Four screws hold a robot's belly shell, and this trim panel hides them. Service staff must be able to pull it off by hand, with no visible fastener. Measure from the middle of the lower screw pair: the screws sit at (±56, 0) and (±40, 38) mm, as seen from the front. Their steel heads, 5.7 mm wide, lie 56 to 60 mm deep in wells that are 6.5 mm wide at the bottom and widen outward by 1 degree a side. The shell is gently curved and has a bed 0.8 mm deep, with rounded corners at (0, -26), (±64, -17), (±92, 33) and (±42, 60). The panel may stand up to 6 mm proud. It sees indoor air and light knocks, and 100 are needed a year.

The screws that must be hidden can also hold the panel. Four pegs, 50 to 56 mm long, reach down the wells. Each ends 5 mm above a screw head, which leaves room for a disc magnet of 6 × 5 mm, glued to its tip. The pegs are 6 mm at the tip and widen with the wells, so they guide the panel home without jamming.

The panel follows the shell's curve and is 0.2 mm smaller than the bed all round, which leaves room for paint. A rim 5.3 mm wide stands 4 mm proud and gives fingers a hold. Inside it the face drops to 1.2 mm proud, so the middle is only 1.8 mm thick and light.

Long pegs on a curved panel would need a deep mould. For 100 a year, laser-sintered PA12 makes them in one piece; it is then painted.

The model, in build123d:

```python
"""Chest inset.

X is the robot's left, Y its back, Z up. The middle of the lower screw pair lies at x = 0, z = 366; the screws' heads bear at y = -64.
"""

import math
from bisect import bisect
from functools import cache
from itertools import accumulate
from typing import NamedTuple
from build123d import *

ELBOW_Y = -10  # the elbow lies ahead of both arm axes, so that it folds further
WRIST = 190
TRUNK_ROWS = [(176, -135, 135, -116, 130, 4), (218, -141, 141, -117, 147, 4), (284, -149, 149, -118, 157, 4),
              (344, -162, 162, -121, 157, 3.8), (405, -172, 172, -126, 157, 3.7), (469, -174, 174, -130, 154, 3.7),
              (517, -171, 171, -122, 144, 3.5), (562, -164, 164, -100, 118, 3.1), (597, -144, 144, -76, 91, 2.6),
              (622, -102, 102, -50, 68, 2.3), (637, -62, 62, -32, 56, 2.2)]


def eased(rows, count):
    """So many rows at even steps along the outline."""
    steps = [math.hypot(b[0] - a[0], max(abs(v - u) for u, v in zip(a[1:5], b[1:5]))) for a, b in zip(rows, rows[1:])]
    rates = [[(v - u) / h for u, v in zip(a, b)] for a, b, h in zip(rows, rows[1:], steps)]
    inner = ([2 * p * q / (p + q) if p * q > 0 else 0 for p, q in zip(a, b)] for a, b in zip(rates, rates[1:]))
    slopes, out = [rates[0], *inner, rates[-1]], []
    for i in range(count):
        s, k = i * sum(steps) / (count - 1), 0
        while k < len(steps) - 1 and s > steps[k]:
            s, k = s - steps[k], k + 1
        t, h = s / steps[k], steps[k]
        out.append([(1 + 2 * t) * (1 - t) ** 2 * a + t * (1 - t) ** 2 * h * p + t * t * (3 - 2 * t) * b + t * t * (t - 1) * h * q
                    for a, b, p, q in zip(rows[k], rows[k + 1], slopes[k], slopes[k + 1])])
    return out


def section(z, x0, x1, y0, y1, *fullness, count=28):
    """Points at even steps round one row, from the middle of the back."""
    bulge = lambda v, t: math.copysign(abs(round(v, 9)) ** (2 / fullness[-(math.cos(t) < 0)]), v)
    turns = [k * math.pi / 200 for k in range(401)]
    fine = [((x0 + x1 + (x1 - x0) * bulge(math.sin(t), t)) / 2, (y0 + y1 + (y1 - y0) * bulge(math.cos(t), t)) / 2) for t in turns]
    run = [0, *accumulate(map(math.dist, fine, fine[1:]))]
    spots = [(bisect(run, s := run[-1] * k / count) - 1, s) for k in range(count)]
    return [Vector(*(a + (b - a) * (s - run[i]) / (run[i + 1] - run[i]) for a, b in zip(fine[i], fine[i + 1])), z) for i, s in spots]


def inset(rows, depth, closed):
    """The rows of a surface that lies so deep under this one (above it, if negative)."""
    out = []
    for k, row in enumerate(rows):
        a, b = rows[max(k - 1, 0)], rows[min(k + 1, len(rows) - 1)]
        flare = [(b[i] - a[i]) / (b[0] - a[0]) * (-1) ** i for i in range(1, 5)]
        lift = closed * depth * math.sin(math.atan(max(flare, key=abs))) * min(1, max(map(abs, flare)) ** 2)
        out.append([row[0] + lift, *(row[i] + (lift * f - depth * math.hypot(1, f)) * (-1) ** i for i, f in zip(range(1, 5), flare)), *row[5:]])
    return out


@cache
def lofted(rows, depth, closed):
    ends, rows = (rows[0][0], rows[-1][0]), inset(eased(rows, 2 * len(rows) + 2), depth, closed)
    if depth > 0:  # a room runs out past the open ends
        rows[0][0] = min(rows[0][0], ends[0] - 0.3)
        rows[-1][0] = rows[-1][0] if closed else max(rows[-1][0], ends[1] + 0.3)
    return Solid.make_loft([Wire([Edge.make_spline(section(*row), periodic=True, parameters=list(range(29)))]) for row in rows])


def skin(rows, depth=0, closed=True):
    """The smooth solid through the rows, or the one that lies so deep inside it."""
    return lofted(tuple(rows), depth, closed)


X, Y, Z = Vector(1, 0, 0), Vector(0, 1, 0), Vector(0, 0, 1)
SLIP = 0.04
BUTTON = {2.5: (4.7, 1.4), 3: (5.7, 1.65), 4: (7.6, 2.2), 5: (9.5, 2.75), 6: (10.5, 3.3)}  # ISO 7380


def facing(origin, normal, across=None):
    """A plane at a point of a link, looking along normal."""
    return Plane(origin, x_dir=across or (Y if abs(Vector(normal).X) > 0.9 else X), z_dir=normal)


def polar(radius, angle):
    return radius * math.cos(math.radians(angle)), radius * math.sin(math.radians(angle))


def circle_of(count, radius, start=0.0):
    return [polar(radius, start + 360 * k / count) for k in range(count)]


def both(*spots):
    """The spots and their mirror images, as one way round."""
    return [*spots, *((-s[0], *s[1:]) for s in reversed(spots) if s[0])]


def rounded(corners):
    """A face within corners (u, v) or (u, v, radius)."""
    points, arcs = [Vector(c[0], c[1]) for c in corners], []
    for k, (p, corner) in enumerate(zip(points, corners)):
        a, b = (points[k - 1] - p).normalized(), (points[(k + 1) % len(points)] - p).normalized()
        r, half = (*corner, 0)[2], math.acos(max(-1, a.dot(b))) / 2
        arcs.append((p + a * (r / math.tan(half)), p + (a + b).normalized() * (r / math.sin(half) - r), p + b * (r / math.tan(half))) if r else (p, p, p))
    return linked(arcs)


def linked(arcs):
    """A face within three-point arcs, with straights where they don't meet."""
    edges = []
    for k, (start, middle, end) in enumerate(arcs):
        if (start - arcs[k - 1][2]).length > 1e-5:
            edges.append(Edge.make_line(arcs[k - 1][2], start))
        if (end - start).length > 1e-5:
            edges.append(Edge.make_three_point_arc(start, middle, end))
    return Face(Wire(edges))


def grown(face, by):
    return Face(face.outer_wire().offset_2d(by, kind=Kind.INTERSECTION))


def prism(face, axis, start, end):
    """The face drawn out from start to end along "x" (it lies in y, z), "y" (in x, z) or "z" (in x, y)."""
    plane, way = {"x": (Plane.YZ, X), "y": (Plane.XZ, Y), "z": (Plane.XY, Z)}[axis]
    return Solid.extrude(Pos(way * start) * plane.location * face, way * (end - start))


def spun(profile, plane=Plane.XY):
    """The solid of a profile (diameter, z), or (diameter, z, chamfer), turned about the plane's normal."""
    corners, points = [Vector(p[0] / 2, 0, p[1]) for p in profile], []
    for k, (p, step) in enumerate(zip(corners, profile)):
        points += [p + (q - p).normalized() * step[2] for q in (corners[k - 1], corners[(k + 1) % len(corners)])] if step[2:] else [p]
    return Solid.revolve(Face(Wire.make_polygon([plane.from_local_coords(p) for p in points])), 360, Axis(plane.origin, plane.z_dir))


FLOAT = 0.2  # end play beside each disc
PIN_PLAY = 0.02
PIN_SEAT = 4.4
BOARD_T, BOARD_LIFT, MAGNET_T = 1.6, 2.5, 2.5
HUB_BOSS = 3  # the rotor hub's boss, which carries its encoder magnet, is so much wider than the shaft
ROTOR_TRACK = 4


class Module(NamedTuple):
    name: str
    gears: str  # the size whose discs and carrier it has
    outside: float  # of the drum
    wall: float  # front wall, with the ring's flange behind it
    web: float  # rotor web and end cap
    nose: float  # spigot round the main bearing
    lip: float  # of the nose, over the main bearing
    main: tuple  # crossed roller bearing: bore, outside, width
    collar: float  # of the flange, behind that bearing
    face: float  # z of the flange's face
    plate: float  # thickness of the link's plate round the nose
    journal: tuple  # shaft bearings: bore, outside, width, name
    front: float  # z of the front one
    seal: tuple  # bore, which is the carrier's outside; outside, which is the ring's bore; width
    needle: tuple  # disc bearings: bore, outside, width, which is the disc's too
    lobes: int  # of a disc, and so the ratio; the ring has one roller more
    ring: tuple  # the rollers' pitch radius, diameter and length
    throw: float
    pins: tuple  # count, diameter, circle, length
    mount: tuple  # count, thread, circle, length of the screws
    thread: float  # in the output flange, between the pins
    cap_thread: float
    stator: tuple  # outside, stack, height of the end turns, lead
    sleeve: float  # the stator's bore
    rotor: float  # outside
    tube: float  # outside of the cable tube
    board: float  # diameter of the driver board
    plug: str  # of each of its two bus sockets
    torque: tuple  # rated and peak at the output, N m, at 85 % efficiency
    grams: tuple  # stack, windings, rotor, main bearing
    outrigger: tuple = ()  # a needle bearing in the nose, round a crank's hub: bore, outside, width

    @property
    def flat(self):
        """From the shaft's axis to the flat that the rotor drives."""
        return 0.45 * self.journal[0]

    @property
    def grip(self):
        """So much of that plate lies under the screws' heads."""
        return self.mount[3] - self.wall

    @property
    def floor(self):
        """Of the drum; the ring's flange lies on it."""
        return self.mount[1] - self.wall

    @property
    def land(self):
        """Lip and ring bear on the main bearing's outer ring from this diameter out."""
        return self.main[1] - 4 * math.ceil((self.main[1] - self.main[0]) / 16)

    @property
    def tip(self):
        """z of the nose's end."""
        return self.main[2] + (0.5 + self.outrigger[2] if self.outrigger else self.lip)

    @property
    def root(self):
        """The blend between the flange and its collar."""
        return 0.5 if self.collar > 2 else 0.2

    @property
    def ring_bore(self):
        """Between the grooves; the discs' teeth clear it."""
        return 2 * max(self.ring[0], self.ring[0] - self.ring[1] / 2 + 2 * self.throw + 0.1)

    @property
    def seal_seat(self):
        """z of the shoulder behind the rollers, which lie between the seal's case and the main bearing."""
        return -self.ring[2] - FLOAT

    @property
    def pilot(self):
        """The next link's bore round the flange."""
        return self.main[0] + SLIP

    @property
    def discs(self):
        """The rear faces of both discs."""
        return [-self.collar - k * (self.needle[2] + FLOAT) for k in (1, 2)]

    @property
    def carrier(self):
        return self.discs[1] - FLOAT

    @property
    def pin_hole(self):
        """In the discs."""
        return self.pins[1] + 2 * self.throw + PIN_PLAY

    @property
    def pin_ends(self):
        return self.carrier - PIN_SEAT, self.carrier - PIN_SEAT + self.pins[3]

    @property
    def tail(self):
        """The cable tube's rear end, with the output encoder's magnet."""
        return self.board_seat - BOARD_T - 0.5 - MAGNET_T

    @property
    def hub(self):
        return self.carrier - self.journal[2]

    @property
    def stack(self):
        return -self.wall - 1 - self.stator[2]

    @property
    def rotor_web(self):
        return self.stack - self.stator[1] - self.stator[2] - 1

    @property
    def rim(self):
        return self.rotor_web - self.web - 1

    @property
    def board_seat(self):
        return self.rim - self.web - BOARD_LIFT

    @property
    def rotor_magnet(self):
        """Bore and outside."""
        return self.journal[0] + HUB_BOSS, self.journal[0] + HUB_BOSS + 2 * ROTOR_TRACK

    @property
    def output_magnet(self):
        return self.tube, round(1.5 * self.tube)

    @property
    def room(self):
        return self.rotor + 1.4

    @property
    def lugs(self):
        return circle_of(4, self.room / 2 + self.cap_thread, 45)

    @property
    def leads(self):
        """Where the three phase leads rise, in a duct outside the rotor, to the board."""
        return [(-self.room / 2 - self.stator[3] / 2 - 0.5, k * (self.stator[3] + 2.2)) for k in (-1, 0, 1)]

    @property
    def board_screws(self):
        return circle_of(3, self.board / 2 - 4)

    @property
    def ways(self):
        return 2 * int(self.plug[-1])

    @property
    def socket(self):
        """x of both sockets' mouths, and their distance from the middle."""
        return {"Micro-Fit 2x3": (4, 19), "Mini-Fit 2x3": (8, 22), "Mini-Fit 2x4": (8, 23)}[self.plug]

    @property
    def pegs(self):
        """The sockets' locating pegs."""
        (x, y), (back, across) = self.socket, (4.6, [0]) if "Micro" in self.plug else (6.6, [way * 2.1 * (self.ways / 2 - 1) for way in (-1, 1)])
        return [(x - back, way * y + step) for way in (1, -1) for step in across]

    @property
    def pin_spots(self):
        return circle_of(self.pins[0], self.pins[2] / 2, 180 / self.pins[0])

    @property
    def output_spots(self):
        return circle_of(self.pins[0], self.pins[2] / 2)

    @property
    def mount_spots(self):
        return circle_of(self.mount[0], self.mount[2] / 2, 180 / self.mount[0])


SMALL = Module("Small", "Small", outside=77, wall=5, web=1.5, nose=60, lip=1.6, main=(40, 56, 8), collar=2, face=10, plate=6, journal=(12, 21, 7, "3801"), front=-0.5,
               seal=(40, 47, 4), needle=(16, 20, 6), lobes=39, ring=(22.5, 2, 15.8), throw=0.45, pins=(6, 5, 30, 32), mount=(6, 3, 68, 8), thread=4, cap_thread=2.5,
               stator=(67, 12, 2.5, 1.2), sleeve=50, rotor=72.6, tube=8, board=68, plug="Micro-Fit 2x3", torque=(24, 74), grams=(75, 50, 62, 66))
KNEE_DRIVE = facing((-7, -8, -143), -X, Z)
ELBOW = facing((12, ELBOW_Y, 0), X, Z)
SERVO_HALF = 18
NECK_YAW = facing((0, 0, 604), Z, X)
ARM_BACK = 39
ARM_STAY = -72
FOREARM_X = ELBOW.origin.X + SMALL.face + 10
FOREARM_STAY = -62
SPAR = 17  # half of the shank's width, and of the spine's
DECK_Z = NECK_YAW.origin.Z - SERVO_HALF
SADDLE_Y = (54, 64)  # its legs
CALF_SCREWS = [(-21, -71), (4, -256)]  # y, z
FIXINGS = {
    "pelvis cowl": [((x, SADDLE_Y[1], 142), Y) for x in (-16.5, 16.5)],
    "hub cap": [((0, 33.5, 40), Z), ((0, 37.5, -40), -Z)],
    "thigh front": [((-30, -68, -104), -Y), ((21, -26, -272), X), ((-27, -26, -272), -X)],
    "outer thigh": [((KNEE_DRIVE.origin.X, 54, -72), X), ((KNEE_DRIVE.origin.X, -36, -68), X), ((21, -34, -234), X), ((21, 22, -234), X)],
    "inner thigh": [((-27, -36, -221), -X), ((-35, -62, -176), -X)],
    "knee cap": [((21, -22, -306), X), ((-27, -22, -306), -X)],
    "shin": [((way * SPAR, y, z), X * way) for y, z in ((-43, -148), (-24, -256)) for way in (1, -1)],
    "outer calf": [((SPAR, y, z), X) for y, z in CALF_SCREWS],
    "inner calf": [((-SPAR, y, z), -X) for y, z in CALF_SCREWS],
    "toe cap": [((way * 40, y, -40.5), X * way) for y in (-90, -10) for way in (1, -1)],
    "heel cap": [((way * 40, y, -40.5), X * way) for y in (16, 29) for way in (1, -1)],
    "chest": [((x, -62, z), -Y) for x, z in both((90, 554), (40, 494))],
    "belly": [((x, -62, z), -Y) for x, z in both((56, 366), (40, 404))],
    "back": [((x, 62, z), Y) for x, z in both((132, 474), (110, 555), (134, 412))],
    "battery door": [((x, 62, z), Y) for x, z in both((127, 310), (36, 535))],
    "neck sleeve": [((x, 14, DECK_Z), Z) for x in (-54, 54)],
    "helmet": [((way * 45, -21, z), X * way) for z in (797, 821) for way in (1, -1)],
    "crown": [((x, -18, 830), Y) for x in (-30, 30)],
    "nape": [((x, -18, 786), Y) for x in (-34, 34)],
    "shoulder sleeve": [((-92, 0, 30), Z), ((-72, 42, 16), Y)],
    "other shoulder sleeve": [((-92, 0, -30), -Z), ((-72, 42, -16), Y)],
    "front arm shell": [((-43.5, -7, -108), -X), ((-43.5, -7, -171), -X), ((24, 26.5, -58), X)],
    "rear arm shell": [((-43.5, 7, -171), -X), ((0, ARM_BACK, ARM_STAY - 3), Y)],
    "arm panel": [((43.5, 0, -108), X), ((43.5, 7, -171), X)],
    "outer forearm": [((FOREARM_X, 7, z), X) for z in (FOREARM_STAY - 3, -102)],
    "inner forearm": [((-25, y, 79 - WRIST), -X) for y in (3, 17)],
}
POST_SEAT = 2
FAR = 300


def layer(rows, outer, inner, region):
    """What lies in the region between two depths under the skin."""
    return Part() + (region & skin(rows, outer)) - skin(rows, inner)


TRIM_MAGNET = (6, 5)
MAGNET_SEAT = POST_SEAT + BUTTON[3][1]


def pegs(cover):
    """Of the trim that hides this cover's screws: each reaches down a well, where its magnet holds on the screw's head"""
    return [drafted(facing(at, way), TRIM_MAGNET[0], MAGNET_SEAT + TRIM_MAGNET[1]) for at, way in FIXINGS[cover]]


def recess(rows, depth, *regions):
    add([region - skin(rows, depth) for region in regions], mode=Mode.SUBTRACT)


DRAFT, OVERRUN = math.tan(math.radians(1)), 34  # each half's surface is widest so far beyond the parting, which gives its sides draft
FRONT_ROWS = [(z, x0, x1, y0, 2 * OVERRUN - y0, 1.08 * n) for z, x0, x1, y0, _, n in TRUNK_ROWS]
CHEST_INSET = both((0, 340, 200), (64, 349, 10), (92, 399, 6), (42, 426, 100))


def drafted(plane, d, start=0):
    """A post or well that widens toward the skin."""
    return spun([(0, start), (d, start), (d + 2 * DRAFT * 100, start + 100), (0, start + 100)], plane)


with BuildPart() as panel:
    add(layer(FRONT_ROWS, -4, 0.6, prism(grown(rounded(CHEST_INSET), -0.2), "y", -FAR, 0)))
    recess(FRONT_ROWS, -1.2, prism(grown(rounded(CHEST_INSET), -5.5), "y", -FAR, 0))
    add([peg & skin(FRONT_ROWS) for peg in pegs("belly")])

result = panel.part
```
